Design the axle that carries and drives one wheel of a 125 kg mower. Positions run outward from the gearcase's mounting face, in mm.

- Ball bearing, bore 15: 3.8 to 12.8
- Gear, bore 22, with a 6 mm keyway: 16 to 41
- Spacer ring, 26 across: 41 to 42
- Ball bearing, bore 20: 42 to 54
- Seal sleeve, bore 20: 54 to 66.5
- Wheel hub, bore 20, with a 6 mm keyway: 66.5 to 104.5
- Washer, 5 thick, then an M12 locknut, 14.4 high

The nut must clamp everything from the gear outward. Peak torque is 72 N m. A bump pushes up with 1.84 kN at 82, while 215 N acts along the axle at the ground, 162 below it. The gearcase is greased; the outer end sees wet grass. 2,400 a year, four to a mower.

Bending is worst at the outer bearing: 1.84 kN x 34 mm + 215 N x 162 mm = 97 N m. On 20 mm, with 72 N m of torque, that makes about 150 MPa. Quenched and tempered 42CrMo4 bears this with room for notches, and needs no hardening after turning.

The diameters fall outward from a 26 mm collar, so gear, spacer, bearing, sleeve and hub go on from one end. The gear's seat stops 0.5 mm short of the gear's face, and the hub's seat 1 mm short of the hub's end, so the nut clamps the parts and not a shoulder. The bearing journals are ground 0.008 mm over size for a press fit. The wheel's keyseat is 32 mm long: 7.2 kN on 26 x 2.5 mm is 111 MPa.

The model, in CadQuery:

```python
"""Output shaft."""

import cadquery as cq

HUB_L = 38
BEARINGS = {"6002": (15, 32, 9)}
END_FLOAT = 0.3  # behind the outer ring at each shaft's inner end
SEATS = {"Inner axle": ("6002", 0, END_FLOAT + 3.5)}  # bearing, its height over the axle, its inner face
JOURNAL = 0.008
SLEEVE_Z, SLEEVE_L = 54, 12.5  # the seal's track, which also takes the axle nut's clamp to the bearing
OUTPUT_GEAR_Z = (23, 41)
GEAR_HUB = (34, 7)
OUTPUT_GEAR_BORE, AXLE_D, PRESS = 22, 20, 0.02  # the gear is pressed on over its key
HUB_Z = SLEEVE_Z + SLEEVE_L
COLLAR_Z = OUTPUT_GEAR_Z[0] - GEAR_HUB[1]
span = lambda seat: (SEATS[seat][2], SEATS[seat][2] + BEARINGS[SEATS[seat][0]][2])
OUTPUT_SHAFT = [(15 + JOURNAL, *span("Inner axle")), (19, span("Inner axle")[1], 14), (26, 14, COLLAR_Z),
                (OUTPUT_GEAR_BORE + PRESS, COLLAR_Z, OUTPUT_GEAR_Z[1] - 0.5), (AXLE_D + JOURNAL, OUTPUT_GEAR_Z[1] - 0.5, SLEEVE_Z),
                (AXLE_D - 0.03, SLEEVE_Z, HUB_Z + HUB_L - 1), (12, HUB_Z + HUB_L - 1, 126)]
THREAD_RELIEF = (9.4, 3)  # under the axle nut
KEYS = {  # DIN 6885: width, height, length, depth in the shaft, shaft, middle
    "Gear key": (6, 6, 22, 3.5, OUTPUT_GEAR_BORE, 28),
    "Wheel key": (6, 6, 32, 3.5, AXLE_D, 85)}


def stepped(steps, edge=0.5):
    """The outline of a shaft from its steps, with a lead-in on every outside corner."""
    points = [(0, steps[0][1])]
    for k, (d, a, b) in enumerate(steps):
        rises = k == 0 or d - steps[k - 1][0] > 2 * edge
        falls = k == len(steps) - 1 or d - steps[k + 1][0] > 2 * edge
        points += [(d / 2 - edge, a), (d / 2, a + edge)] if rises else [(d / 2, a)]
        points += [(d / 2, b - edge), (d / 2 - edge, b)] if falls else [(d / 2, b)]
    return points + [(0, steps[-1][2])]


def keyseat(key):
    width, _, length, depth, shaft, middle = KEYS[key]
    return (
        cq.Workplane("YZ", origin=(shaft / 2 - depth, 0, middle))
        .slot2D(length, width, 90)
        .extrude(depth + 1)
    )


start = OUTPUT_SHAFT[-1][1]
relief = (
    cq.Workplane("XY", origin=(0, 0, start))
    .circle(13 / 2)
    .circle(THREAD_RELIEF[0] / 2)
    .extrude(THREAD_RELIEF[1])
)
shaft = (
    cq.Workplane("XZ")
    .polyline(stepped(OUTPUT_SHAFT))
    .close()
    .revolve(360, (0, 0), (0, 1))
    .cut(relief)
    .cut(keyseat("Gear key"))
    .cut(keyseat("Wheel key"))
)

result = shaft
```
